A drop-out fuse opens when its tube folds on a toggle. This fitting joins the tube's lower end to that toggle, and gives a catch something to hold.

Origin: the 6 mm toggle pin; x towards the tube's mouth, z towards the tube, mm.
- Tube: 24.8 across at its glued end, axis z 24, mouth x 25. A 3 mm cross pin at x 0, z 12 locks it.
- Toggle: a 12 wide arm on the pin. Straight, its two horns, 19 apart inside, stop at z 9, between x 10 and 16. Folded 50°, its heel must stop against a face at z 7.
- Catch: two noses, 15 apart inside and 18 outside, hook over this part at z 4, from x 25.5 outwards. They resist a folding moment of 1.9 Nm.

A 12.5 kA shot pulls along the tube; design for 2.3 kN, where the hinge is estimated to yield. The part lives outdoors at -30 to +70 °C, and 3,000 are made a year.

Sleeve, lugs, stop faces and tooth all have to keep their places relative to one pin, so they are one brass investment casting. The tube's bore and the pin holes are machined afterwards.

The sleeve is 38 mm long, 30 mm outside and bored to 25 mm, for a 0.1 mm glue line.

Two lugs, 5.7 mm thick and 12.6 mm apart, take the toggle's arm with 0.3 mm a side. A recoil of 2.3 kN bends them at the slot's roof: 2,300 × 7 / 372 = 43 MPa. That roof lies 7 mm above the pin and stops the fold at 50°. A flat pad 9 mm above the pin stops the toggle when straight.

The catch's tooth is 4 mm thick and ends at x 28.5, so the noses overlap it by 3 mm. They press on it with 1.9 / 0.027 = 70 N. It is 17.5 mm wide, to reach under both noses.

CAD program (OpenSCAD, mm):

```openscad
// Lower ferrule.
// Origin: the axis on which the toggle itself swings. The toggle pin, the brief's origin, lies at PIVOT: x -32, z 10.
// The axes point as in the brief.

$fn = 96;

PIVOT_PLAY = 0.1;
AXIS_Z = 620;  // height of the tube's axis; only its difference from HINGE_Z, the origin's height, counts
TUBE_D = 25;
FERRULE_D = 30;
CROSS_PIN_D = 3;
CROSS_PIN_DROP = 12;
HINGE_Z = 586;
TUBE_Z = AXIS_Z - HINGE_Z;
LOWER_X = [-52, -14];
PIVOT = [-32, 10];
PIN_D = 6;
LUG_R = 7;
LUG_W = 24;
LUG_GAP = 12.6;
ROOF = 7;
PAD_Z = TUBE_Z - FERRULE_D / 2;
TOOTH_Z = 14;
TOOTH_TIP = -3.5;
TOOTH_T = 4;
TOOTH_W = 17.5;

END_R = 1.2;   // rounding of the ferrule's rear end
ROOT_R = 1;    // fillets at the roots of the lugs and the tooth
ROOF_R = 0.5;  // fillets under the roof of the lug gap
eps = 0.01;

// A round along the tube's direction, x.
module rod(d, start, end, z = 0) {
    translate([start, 0, z])
        rotate([0, 90, 0])
            cylinder(d = d, h = end - start);
}

// Extrudes a side view (x, z) to equal widths on both sides of the middle.
module side_extrude(width) {
    rotate([90, 0, 0])
        linear_extrude(height = width, center = true)
            children();
}

// Fills an inner corner at the origin that opens towards +x and +y.
module corner_fillet(r) {
    difference() {
        translate([-eps, -eps]) square(r + eps);
        translate([r, r]) circle(r);
    }
}

module ferrule_round() {
    length = LOWER_X[1] - LOWER_X[0];
    translate([0, 0, TUBE_Z])
        rotate([0, 90, 0])
            rotate_extrude()
                hull() {
                    translate([0, LOWER_X[0]])
                        square([FERRULE_D / 2 - END_R, length]);
                    translate([0, LOWER_X[0] + END_R])
                        square([FERRULE_D / 2, length - END_R]);
                    translate([FERRULE_D / 2 - END_R, LOWER_X[0] + END_R])
                        circle(END_R);
                }
}

// Fillet between the round and the rear face of the lugs.
module lug_root() {
    intersection() {
        translate([0, 0, TUBE_Z])
            rotate([0, 90, 0])
                rotate_extrude()
                    translate([FERRULE_D / 2, PIVOT[0] - LUG_R])
                        mirror([0, 1])
                            corner_fillet(ROOT_R);
        translate([PIVOT[0] - 2 * LUG_R, -LUG_W / 2, PIVOT[1]])
            cube([2 * LUG_R, LUG_W, TUBE_Z - PIVOT[1]]);
    }
}

// pivot lugs and the pad that stops the toggle
module lugs() {
    side_extrude(LUG_W) {
        polygon([
            [PIVOT[0] - LUG_R, TUBE_Z],
            [PIVOT[0] - LUG_R, PIVOT[1]],
            [PIVOT[0] + LUG_R, PIVOT[1]],
            [PIVOT[0] + LUG_R, PAD_Z],
            [LOWER_X[1], PAD_Z],
            [LOWER_X[1], TUBE_Z]
        ]);
        translate(PIVOT) circle(LUG_R);
        translate([PIVOT[0] + LUG_R, PAD_Z])
            mirror([0, 1])
                corner_fillet(ROOT_R);
    }
}

module lug_gap() {
    translate([PIVOT[0] - LUG_R - eps, 0, PIVOT[1] + ROOF])
        rotate([90, 0, 90])
            linear_extrude(height = 2 * (LUG_R + eps))
                offset(r = ROOF_R) offset(delta = -ROOF_R)
                    translate([-LUG_GAP / 2, -3 * LUG_R])
                        square([LUG_GAP, 3 * LUG_R]);
}

// catch tooth
module tooth() {
    side_extrude(TOOTH_W) {
        polygon([
            [LOWER_X[1] - TOOTH_T, PAD_Z + eps],
            [LOWER_X[1] - TOOTH_T, TOOTH_Z - TOOTH_T],
            [TOOTH_TIP, TOOTH_Z - TOOTH_T],
            [TOOTH_TIP, TOOTH_Z],
            [LOWER_X[1], TOOTH_Z],
            [LOWER_X[1], PAD_Z + eps]
        ]);
        translate([LOWER_X[1] - TOOTH_T, PAD_Z])
            rotate(180)
                corner_fillet(ROOT_R);
    }
}

module lower_ferrule_body() {
    difference() {
        union() {
            ferrule_round();
            lug_root();
            lugs();
        }
        lug_gap();
    }
    tooth();
}

module ferrule() {
    difference() {
        lower_ferrule_body();
        rod(TUBE_D, LOWER_X[0] - eps, LOWER_X[1] + eps, TUBE_Z);
        side_extrude(2 * FERRULE_D) {
            translate(PIVOT)
                circle(d = PIN_D + PIVOT_PLAY);
            translate([PIVOT[0], TUBE_Z - CROSS_PIN_DROP])
                circle(d = CROSS_PIN_D);
        }
    }
}

ferrule();
```
